Clamps on the router's table pull upward on an aluminium T-slot strip, and that pull has to reach the steel frame. This piece bridges the gap between two cross members under the end of a strip.

The cross members are 60 × 100 mm tubes on edge, and their facing sides are 300 mm apart. The piece's top must be level with theirs, since a plastic table plate lies on all of them. Measured from the cross member nearer the strip's middle, two M5 screws come down on the centre line at 46 and 122 mm. One clamp pulls up with 5 kN anywhere along the strip. Nothing below limits the depth. We build in 600 of these a year.

This is a short beam, loaded upward. Taking the ends as free, 5 kN at the middle of 300 mm gives 375 N m. A 40 × 40 × 3 mm tube, less the hole in its top wall, has a section modulus of about 4,100 mm³, so the stress is about 90 MPa. That is comfortable for S235, and the welded ends lower it.

The tube is sawn to 300 mm and welded between the members with its top flush. Two 7 mm holes in the top wall take M5 rivet nuts, because 3 mm of wall is too thin to tap for this pull. They lie 104 and 28 mm from the middle, both toward the same end. They are drilled in a jig after welding, so the plain tube can go in either way round and the holes stay in line with the strip. The nuts' pull-out strength still has to be tested.

The part in OpenSCAD (millimetres):

```openscad
// End bearer. It lies along x, with the tube's middle at the origin and its top at z = 20; -x is toward the strip's middle.

$fn = 96;
eps = 0.01;

function spaced(pitch, count, middle = 0) =
    [for (k = [0 : count - 1]) middle + pitch * (k - (count - 1) / 2)];

CROSS_TUBE = [60, 100, 3];
ARM_TUBE = [40, 40, 3];
RIVET_NUT = 7;  // hole diameter for M5
PLATE_L = 1100;
STRIP_HOLES = spaced(76, 10);
CROSS_YS = spaced(380, 2);  // cross members under each zone
BEARER_START = CROSS_YS[1] + CROSS_TUBE[0] / 2;  // tubes under the middle T-slots, from member to member
END_BEARER_L = PLATE_L / 2 - CROSS_TUBE[0] / 2 - BEARER_START;

size = ARM_TUBE;
length = END_BEARER_L;

// Those of the strip's screws that fall on the tube, in its own coordinates.
own = [for (v = STRIP_HOLES)
    let (x = v - BEARER_START - length / 2)
    if (abs(x) < length / 2) [x, 0]];

// Holes down from the height z.
module holes(points, z, d, depth) {
    for (p = points)
        translate([p[0], p[1], z - depth - eps])
            cylinder(d = d, h = depth + 2 * eps);
}

module rounded_rectangle(width, height, radius) {
    offset(r = radius)
        square([width - 2 * radius, height - 2 * radius], center = true);
}

module tube_section(size) {
    wall = size[2];
    radius = 2 * wall;
    difference() {
        rounded_rectangle(size[0], size[1], radius);
        rounded_rectangle(size[0] - 2 * wall, size[1] - 2 * wall, radius - wall);
    }
}

module lying_tube(size, length) {
    rotate([90, 0, 90])
        linear_extrude(height = length, center = true)
            tube_section(size);
}

difference() {
    lying_tube(size, length);
    holes(own, size[1] / 2, RIVET_NUT, size[2]);
}
```
